All low-voltage leads of a desktop router end in one closed box on the back of its frame. Datum: the middle of the box's back, which lies on the frame; x to the right as seen from the machine's front, y down, z away from the frame.
- Four M3 spacers at x ±55, y ±22 screw into the frame. They carry a 118 x 52 mm circuit board, and then the lid, whose underside is at z 51.6.
- Lid seal: foam 3 mm thick, to be squeezed to 2 mm.
- Leads from the frame: a 9 mm grommet at x -7, y 0.
- Conduit: an M20 gland on the left side, at y 0, z 30.
- Mains inlet: a sealed unit on top, at x -35, with M3 screws at z 15 and 45. Its wires stay outside.

A motor plate begins at x 75 and the bench at y 50. Wood dust must stay out. We fit 40 a year.

Forty boxes a year don't pay for a mould, and a folded box would have seams for dust to enter. Printed in PA12 powder, the box comes out in one piece with its holes in place, and it insulates.

It is 130 x 64 mm outside with 3 mm walls, which leaves 3 mm round the board. The floor is 2 mm, since the frame backs it and the spacers clamp it there.

The spacers set the lid's height, so the rim must leave room for the squeezed seal: 51.6 - 2 = 49.6 mm deep. Tightening the lid then can't crush the foam or load the walls.

The left wall has a 20.5 mm hole for the conduit's gland. The top wall has only two 3.4 mm screw holes for the mains inlet and no passage for a wire, so the mains stays out of the box.

CAD program (build123d, mm):

```python
"""Socket box. Holds the 24 V board and the motors' sockets; it is closed all round."""

from typing import NamedTuple
from build123d import *

UP = (0, 0, 1)
RIGHT = (1, 0, 0)
AFT = (0, 1, 0)
BOTH = (-1, 1)
BELOW = (Align.CENTER, Align.CENTER, Align.MAX)
PITCH = {3: 0.5, 4: 0.7, 5: 0.8, 6: 1, 8: 1.25}  # ISO 261 coarse
TAP_DRILL = {3: 2.5, 4: 3.3, 5: 4.2, 6: 5, 8: 6.8}
CLEARANCE = {3: 3.4, 4: 4.5, 5: 5.5, 6: 6.6, 8: 9}  # ISO 273 medium
COUNTERBORE = {3: 6, 4: 8, 5: 9.5, 6: 11, 8: 14}
LEAD_IN = 0.5
LEAD_HOLE = 9
BOX_W = 130
BOX_H = 64
BOX_R = 5
BOX_WALL = 3
BOX_FLOOR = 2
BOX_POSTS = [(a * 55, b * 22) for a in BOTH for b in BOTH]
BOX_LEAD_AT = (-7, 0)
BOX_ENTRY = 30
BOARD_T = 1.6
SHORT_POST = 8
LONG_POST = 40
GASKET_T = 3
GASKET_SQUEEZE = 1
PANEL_Z = BOX_FLOOR + SHORT_POST + BOARD_T + LONG_POST
BOX_DEPTH = PANEL_Z - GASKET_T + GASKET_SQUEEZE
INLET_AT = (-35, 30)
INLET_EARS = 30


class Holes(NamedTuple):
    """A pattern of like holes: kind is drill, tap, ream or bore. head without sunk is a countersink."""
    kind: str
    d: float
    depth: float
    into: tuple
    at: list
    through: bool = False
    head: float = 0
    sunk: float = 0

    @property
    def pilot(self):
        """Diameter and depth of the drill that goes before a tap or reamer."""
        if self.kind == "tap":
            return TAP_DRILL[self.d], self.depth + (0 if self.through else round(2 * PITCH[self.d], 1))
        return round(self.d - 0.2, 1), self.depth + (0 if self.through else 0.6)


def drilled(d, depth, into, at):
    return Holes("drill", d, depth, into, at, True)


def cleared(size, depth, into, at, sunk=0):
    return Holes("drill", CLEARANCE[size], depth, into, at, True, COUNTERBORE[size] if sunk else 0, sunk)


def mouths(holes, down=0):
    """A place at each hole of a pattern, with z pointing out of it."""
    return [Plane(Vector(p) + Vector(holes.into) * down, z_dir=-Vector(holes.into)).location for p in holes.at]


def cut_holes(table):
    """Cuts a table of hole patterns into the part that is being built."""
    for holes in table.values():
        with Locations(*mouths(holes)):
            Cylinder(holes.d / 2, holes.depth, align=BELOW, mode=Mode.SUBTRACT)
            if holes.kind in ("tap", "ream") and not holes.through:
                Cylinder(holes.pilot[0] / 2, holes.pilot[1], align=BELOW, mode=Mode.SUBTRACT)
            if holes.kind in ("ream", "bore"):
                Cone(holes.d / 2, holes.d / 2 + LEAD_IN, LEAD_IN, align=BELOW, mode=Mode.SUBTRACT)
            if holes.sunk:
                Cylinder(holes.head / 2, holes.sunk, align=BELOW, mode=Mode.SUBTRACT)
            elif holes.head:
                Cone(holes.d / 2, holes.head / 2, (holes.head - holes.d) / 2, align=BELOW, mode=Mode.SUBTRACT)


BOX_HOLES = {
    "posts": cleared(3, BOX_FLOOR, UP, [(x, y, 0) for x, y in BOX_POSTS]),
    "lead hole": drilled(LEAD_HOLE + 0.3, BOX_FLOOR, UP, [(*BOX_LEAD_AT, 0)]),
    "conduit fitting": drilled(20.5, BOX_WALL, RIGHT, [(-BOX_W / 2, 0, BOX_ENTRY)]),  # M20
    "inlet screws": cleared(3, BOX_WALL, AFT, [(INLET_AT[0], -BOX_H / 2, INLET_AT[1] + s * INLET_EARS / 2) for s in BOTH]),
}

with BuildPart() as box:
    with BuildSketch():
        RectangleRounded(BOX_W, BOX_H, BOX_R)
    extrude(amount=BOX_DEPTH)
    with BuildSketch(Plane.XY.offset(BOX_FLOOR)):
        RectangleRounded(BOX_W - 2 * BOX_WALL, BOX_H - 2 * BOX_WALL, BOX_R - BOX_WALL)
    extrude(amount=BOX_DEPTH, mode=Mode.SUBTRACT)
    cut_holes(BOX_HOLES)

result = box.part
```
